To keep owners from cutting into the quick, a pet nail clipper needs a swinging stop for the claw's tip, no more than 4 mm from the shear plane under a 10 N push; 300,000 a year, for indoor use with damp wiping. It turns about the pivot on the front blade's outer face, 2.3 mm from the shear plane, round a 6.35 mm shoulder that rises 0.28 mm above that face, and under an M5 nut 8 mm across flats that clamps with about 29 N. The eye it must cover is 7.5 mm wide, centred 18.8 mm from the pivot and 12.4° to one side of the blade's centre line, and two recesses 0.4 mm deep, 9.8 mm from the pivot, mark its places: one 2.9 mm wide at 13° on the eye's side for work, one 3.5 mm wide at 28° on the other for parking.

The stop has to click into two places and spring back when pushed. That calls for thin spring-temper sheet: stainless 301, 0.6 mm thick, made in a progressive die.

A ring of 11.6 mm carries the nut. The 8.6 mm neck climbs 0.9 mm at 13°, which puts the paddle 3.2 mm from the shear plane. Under 10 N at the eye's middle it bends about 10 × 14.8³ / (3 × 190,000 × 0.155) = 0.4 mm, so the cut there stays below 4 mm.

The paddle has a 5.8 mm radius and is centred 18 mm out. It covers the eye with about 1 mm to spare, and at 28° it leaves the eye clear.

A dimple in the middle of the slope, 9.8 mm out, reaches about 0.13 mm below the ring's face. It rides on the blade between the recesses and drops into them. The bends have a 2.4 mm inner radius, four times the thickness, because hard sheet cracks on tight ones.

CAD program (CadQuery, mm):

```python
"""Guard. The origin is on the pivot's axis at the front blade's outer face, so the shear plane is at z = -2.3; the paddle lies toward -y."""

from math import cos, hypot, radians, sin, sqrt, tan
import cadquery as cq

PIVOT_D = 6.5
DETENT_R = 9.8
GUARD_T, GUARD_R, GUARD_NECK, GUARD_BLEND, GUARD_REACH = 0.6, 5.8, 8.6, 14, 18
RAMP_START, RAMP_L, RAMP_ANGLE, RAMP_R = 7.8, 4, 13, 2.4
DIMPLE_D, DIMPLE_H = 1, 0.5


def guard_blank(reach=GUARD_REACH):
    """Ring, neck and paddle, seen from above."""
    neck = GUARD_NECK / 2
    # centre of the blend arc, and where the arc meets the ring
    blend_x = neck + GUARD_BLEND
    blend_y = sqrt((GUARD_R + GUARD_BLEND) ** 2 - blend_x**2)
    ratio = GUARD_R / hypot(blend_x, blend_y)
    x, y = blend_x * ratio, blend_y * ratio
    return (
        cq.Workplane("XY")
        .moveTo(neck, blend_y - reach)
        .lineTo(neck, -blend_y)
        .tangentArcPoint((x, -y), relative=False)
        .threePointArc((0, GUARD_R), (-x, -y))
        .tangentArcPoint((-neck, -blend_y), relative=False)
        .lineTo(-neck, blend_y - reach)
        .tangentArcPoint((-x, y - reach), relative=False)
        .threePointArc((0, -reach - GUARD_R), (x, y - reach))
        .tangentArcPoint((neck, blend_y - reach), relative=False)
        .close()
        .moveTo(0, 0)
        .circle(PIVOT_D / 2)
    )


rise = RAMP_L * tan(radians(RAMP_ANGLE))
middle = GUARD_T / 2

# corners of the bent sheet, as (y, z)
shift = middle * tan(radians(RAMP_ANGLE / 2))
start_low, start_high = (-RAMP_START - shift, 0), (-RAMP_START + shift, GUARD_T)
end_low = (-RAMP_START - RAMP_L - shift, rise)
end_high = (-RAMP_START - RAMP_L + shift, GUARD_T + rise)
front, back = GUARD_R + 1, -GUARD_REACH - GUARD_R - 1


def bend(corner):
    """Selector of the sheet's edge at a corner."""
    return cq.selectors.NearestToPointSelector((0, *corner))


sheet = (
    cq.Workplane("YZ")
    .polyline([(front, 0), start_low, end_low, (back, rise),
               (back, GUARD_T + rise), end_high, start_high, (front, GUARD_T)])
    .close()
    .extrude(GUARD_R + 1, both=True)
    .edges(bend(start_high) + bend(end_low))
    .fillet(RAMP_R)
    .edges(bend(start_low) + bend(end_high))
    .fillet(RAMP_R + GUARD_T)
)
part = sheet.intersect(guard_blank().extrude(5, both=True))

centre = cq.Vector(0, -DETENT_R, middle + rise / 2)
normal = cq.Vector(0, sin(radians(RAMP_ANGLE)), cos(radians(RAMP_ANGLE)))


def dimple(face):
    """Cone with its wide end on a face of the ramp."""
    return cq.Workplane(obj=cq.Solid.makeCone(
        DIMPLE_D / 2, DIMPLE_D / 2 + DIMPLE_H, DIMPLE_H,
        pnt=centre + normal * (face - DIMPLE_H), dir=normal))


result = part.union(dimple(-middle)).cut(dimple(middle))
```
